A small robot's rubber tyre needs a wheel centre that comes off its gearmotor by hand for repair; 4,000 are needed a year. Measured outward from the gearbox's face along the shaft, the 3 mm D shaft, 2.5 mm across its flat, has that flat from 2 to 10 mm, and the motor's bracket surrounds the gearbox within 9.6 mm of the axis and ends at 1.3 mm; the tyre's middle lies at 4.7 mm, where it wants a rim 35 mm across and 8.2 mm wide, with a 26.5 mm seat for a 1.7 mm bead on each side. The wheel carries 50 N and the motor's stall torque of 0.049 N m, and the hub must stay within the tyre's 19 mm width.

The tyre's middle lies so close to the gearbox that the hub must reach back over the bracket. I make it a cup with a 21.6 mm hollow, which clears the bracket by just over 1 mm. It is injection-moulded in ABS, as 4,000 a year repay a small tool.

A solid rim would be a thick ring that sinks as it cools. Instead a 1.2 mm flange carries twelve 3 mm lugs on each side, staggered, and the mould parts at this flange.

The boss is 7.5 mm across and starts 2 mm from the gearbox, where the shaft's flat begins. At stall the flat takes 49 / 0.75 = 65 N on half its width, about 8 MPa on average. The bore is 0.02 mm tight. Four crush ribs near the outer face press the shaft onto its flat, and a 1 mm slit lets the bore spring, so no screw is needed. The inner end is cut into twelve teeth.

The part in FreeCAD (millimetres):

```python
"""Hub. The outer face lies at z = 0; the hollow side takes the bracket's nose."""

import math
import FreeCAD as App
import Part
from FreeCAD import Vector

DRAFT = 1
SHAFT_D = 3
SHAFT_FLAT = 2.5
HUB_FACE_D, HUB_FACE_T, HUB_DISH_D, HUB_DISH = 26.5, 1.7, 23, 0.2
HUB_D, HUB_W, HUB_RIM_W, HUB_INNER_D, HUB_FLANGE_T = 35, 13.4, 8.2, 21.6, 1.2
HUB_TEETH, HUB_TOOTH_W, HUB_LUG_DROP = 12, 3, 1
HUB_BOSS_D = 7.5
HUB_BOSS_L, HUB_GRIP = 8.5, 0.02
HUB_RIB_GRIP, HUB_RIB_R, HUB_RIB_L, HUB_RIB_ANGLES = 0.2, 0.25, 3, (-100, -50, 50, 100)
SLIT_L = 6.7
SLIT_W = 1  # a blade that the mould bears
HUB_MID = -HUB_FACE_T - HUB_RIM_W / 2
ORIGIN, AXIS_Z = Vector(0, 0, 0), Vector(0, 0, 1)


def lean(height):
    return height * math.tan(math.radians(DRAFT))


def d_section(d, across):
    """A D shaft's section, its flat toward -x."""
    x = d / 2 - across
    y = math.sqrt((d / 2) ** 2 - x ** 2)
    low, high = Vector(x, -y, 0), Vector(x, y, 0)
    arc = Part.Arc(low, Vector(d / 2, 0, 0), high).toShape()
    flat = Part.LineSegment(high, low).toShape()
    return Part.Face(Part.Wire([arc, flat]))


def rectangle(x0, x1, w, z):
    """A rectangular wire from x0 to x1 at height z, centred on the x axis."""
    return Part.makePolygon([
        Vector(x0, -w / 2, z), Vector(x1, -w / 2, z), Vector(x1, w / 2, z), Vector(x0, w / 2, z), Vector(x0, -w / 2, z),
    ])


face, inner, rim = HUB_FACE_D / 2, HUB_INNER_D / 2, HUB_D / 2
rim_end, lug_h = -HUB_FACE_T - HUB_RIM_W, (HUB_RIM_W - HUB_FLANGE_T) / 2
flange_top, flange_low = HUB_MID + HUB_FLANGE_T / 2, HUB_MID - HUB_FLANGE_T / 2
boss, tooth_h = HUB_BOSS_D / 2, HUB_W + rim_end

section = [
    (0, 0), (0, -HUB_BOSS_L), (boss - 0.5, -HUB_BOSS_L), (boss - 0.2, -HUB_BOSS_L + 0.3), (boss, -HUB_FACE_T),
    (inner - lean(HUB_W - HUB_FACE_T), -HUB_FACE_T), (inner, -HUB_W), (face - lean(HUB_W + flange_low), -HUB_W),
    (face, flange_low), (rim, flange_low), (rim, flange_top), (face, flange_top), (face - lean(-flange_top), 0),
    (HUB_DISH_D / 2, 0), (HUB_DISH_D / 2 - HUB_DISH, -HUB_DISH), (boss + HUB_DISH, -HUB_DISH), (boss, 0), (0, 0),
]
profile = Part.Face(Part.makePolygon([Vector(x, 0, z) for x, z in section]))
hub = profile.revolve(ORIGIN, AXIS_Z, 360)
corners = [e for e in hub.Edges if isinstance(e.Curve, Part.Circle) and abs(e.Curve.Center.z + HUB_FACE_T) < 0.01]
hub = hub.makeFillet(0.6, corners)

# gaps between the twelve teeth of the inner end
grow = lean(tooth_h)
gap = Part.makeLoft([
    rectangle(inner - 1, face + 1, HUB_TOOTH_W, rim_end),
    rectangle(inner - 1 - grow, face + 1 + grow, HUB_TOOTH_W + 2 * grow, rim_end - tooth_h),
], True, True)
hub = hub.cut([gap.rotated(ORIGIN, AXIS_Z, (k + 0.5) * 360 / HUB_TEETH) for k in range(HUB_TEETH)])

# lugs that carry the tyre, staggered on the two sides of the flange
lugs = []
for root, way, start in ((flange_low, -1, 0), (flange_top, 1, 180 / HUB_TEETH)):
    lug = Part.makeLoft([
        rectangle(face - 1, rim - 0.1, HUB_TOOTH_W, root),
        rectangle(face - 1, rim - 0.1 - HUB_LUG_DROP, HUB_TOOTH_W - 2 * lean(lug_h), root + way * lug_h),
    ], True, True)
    for k in range(HUB_TEETH):
        lugs.append(lug.rotated(ORIGIN, AXIS_Z, start + k * 360 / HUB_TEETH))
hub = hub.multiFuse(lugs).removeSplitter()

# D bore for the N20's 3 mm shaft, with its lead-in; the flat carries the torque and the slit lets the bore spring
bore = d_section(SHAFT_D - HUB_GRIP, SHAFT_FLAT - HUB_GRIP).extrude(Vector(0, 0, -HUB_BOSS_L))
lead_in = Part.makeCone(SHAFT_D / 2 + 0.3, SHAFT_FLAT - SHAFT_D / 2 - 0.1, 0.9, Vector(0, 0, -HUB_BOSS_L))
slit = Part.makeBox(SLIT_L, SLIT_W, HUB_BOSS_L, Vector(0, -SLIT_W / 2, -HUB_BOSS_L))
hub = hub.cut(bore).cut(lead_in).cut(slit)

# four crush ribs tighten the bore toward the outer face and press the shaft onto its flat
rib = Part.makeCylinder(HUB_RIB_R, HUB_RIB_L, Vector((SHAFT_D - HUB_RIB_GRIP) / 2 + HUB_RIB_R, 0, -HUB_RIB_L))
hub = hub.multiFuse([rib.rotated(ORIGIN, AXIS_Z, angle) for angle in HUB_RIB_ANGLES]).removeSplitter()

result = hub
Part.show(result)
```
